Mains enters this laboratory instrument at the rear, below a finned heat sink. The part wanted carries the inlet and fuses, screens them, and is also the floor of the sink's air duct. Take x from the mid-plane (positive to the right, seen from behind), y forward from the rear edge, z up from the bench.

- Sheet-metal tunnel: 84 mm wide inside, floor at z 18.5 from y 11 forward. Each wall has 3.6 mm holes at y 75 and 110, z 37; screws come from outside, and nobody can reach a nut within.
- Fins: tips at z 48, from y 43.5 to 144.5. Little air may slip under them. The fan blows rearward from y 170.
- Inlet: flanged IEC 60320 C14, seated at y 8, centre x -14.4, z 30.5, screws 40 mm apart.
- Two snap-in fuse holders: 10 mm bodies with a flat 4.4 mm from the axis, at x 17.5 and 31.3, z 29.5.
- Wires leave through the left wall at y 45, z 32.

Plugging in pushes with up to 50 N. The part must be earthed. We build 1,500 a year.

A metal part can be earthed through its screws, so this is 1.21 mm steel DC01, laser cut, bent and zinc plated. No forming tool is needed.

One strip makes the rear wall, roof and front wall. The tunnel closes the sides, so the way to the wire hole stays open. The roof lies at z 46.5, 1.5 mm under the fins, and the front wall at y 140 turns the fan's air up into them. At 83.2 mm wide, the strip has 0.4 mm of room on each side.

Two tabs, 55 mm long, bend down from the roof beside the tunnel walls, with reliefs at their ends. Their 4.2 mm holes take clinch nuts, because nobody can hold a loose nut inside. The push of the plug averages 50/4 = 12.5 N a screw.

The rear wall has a 27.5 x 20 mm cut-out for the inlet. Each 10.2 mm fuse hole has a flat, which keeps the holder from turning.

CAD program (FreeCAD, mm):

```python
"""Mains box."""

import FreeCAD as App
import Part
from FreeCAD import Vector

WALL = 3
STEEL = 1.21
FLOOR_Z = 14
TUNNEL_X = 42
CHASSIS_Z = FLOOR_Z + WALL
BOX_Y, BOX_Z = (8, 140), 46.5
BOX_SCREWS = [(75, 37), (110, 37)]
INLET = (-14.4, 30.5)
FUSES = [(17.5, 29.5), (31.3, 29.5)]


def near(shape, points):
    """The edges whose middles are at these points."""
    return [e for e in shape.Edges if any(e.CenterOfMass.isEqual(p, 0.001) for p in points)]


def folded(outside, along, t, r):
    """Sheet bent square along the points of its outside, which turn left as seen against the extrusion."""
    normals = [along.cross(q - p).normalize() * t for p, q in zip(outside, outside[1:])]
    inside = [p + m + n for p, m, n in zip(outside, [Vector(), *normals], [*normals, Vector()])]
    profile = Part.makePolygon([*outside, *inside[::-1], outside[0]])
    sheet = Part.Face(profile).extrude(along)
    sheet = sheet.makeFillet(r, near(sheet, [p + along * 0.5 for p in inside[1:-1]]))
    return sheet.makeFillet(r + t, near(sheet, [p + along * 0.5 for p in outside[1:-1]]))


def wall_holes(side, places, d):
    """Holes through the tunnel's wall on one side; the places are y and z."""
    return [Part.makeCylinder(d / 2, 6, Vector(side * TUNNEL_X - 3, y, z), Vector(1, 0, 0)) for y, z in places]


def side_tabs(z, reach, ys, screws):
    """Two tabs that lie inside the tunnel's walls, and the reliefs beside them."""
    x = TUNNEL_X - 0.1
    points = [(x, z - reach), (x, z), (-x, z), (-x, z - reach)]
    tabs = folded([Vector(px, ys[1], pz) for px, pz in points], Vector(0, ys[0] - ys[1], 0), STEEL, STEEL)
    reliefs = []
    for side in (-1, 1):
        tabs = tabs.cut(wall_holes(side, screws, 4.2))
        reliefs.append(Part.makeBox(8, ys[1] - ys[0] + 3, 4, Vector(side * TUNNEL_X - 4, ys[0] - 1.5, z - 2)))
    return tabs, reliefs


tabs, reliefs = side_tabs(BOX_Z, 16, (BOX_SCREWS[0][0] - 10, BOX_SCREWS[1][0] + 10), BOX_SCREWS)
points = [(BOX_Y[1], 20.5), (BOX_Y[1], BOX_Z), (BOX_Y[0], BOX_Z), (BOX_Y[0], CHASSIS_Z + 0.3)]
half_x = TUNNEL_X - 0.4
box = folded([Vector(-half_x, y, z) for y, z in points], Vector(2 * half_x, 0, 0), STEEL, STEEL)
box = box.cut(reliefs).fuse(tabs).removeSplitter()

# Openings in the rear wall
front, depth = BOX_Y[0] - 1, STEEL + 2
x, z = INLET
inlet = Part.makeBox(27.5, depth, 20, Vector(x - 27.5 / 2, front, z - 10))  # IEC 60320 C14
inlet = inlet.makeFillet(2, [e for e in inlet.Edges if e.BoundBox.YLength > 1])
openings = [inlet]
for side in (-1, 1):
    openings.append(Part.makeCylinder(1.7, depth, Vector(x + side * 20, front, z), Vector(0, 1, 0)))
for x, z in FUSES:
    hole = Part.makeCylinder(5.1, depth, Vector(x, front, z), Vector(0, 1, 0))
    flat = Part.makeBox(6, depth, 1, Vector(x - 3, front, z - 5.5))  # the flat that keeps a holder from turning
    openings.append(hole.cut(flat))

result = box.cut(openings).removeSplitter()
Part.show(result)
```
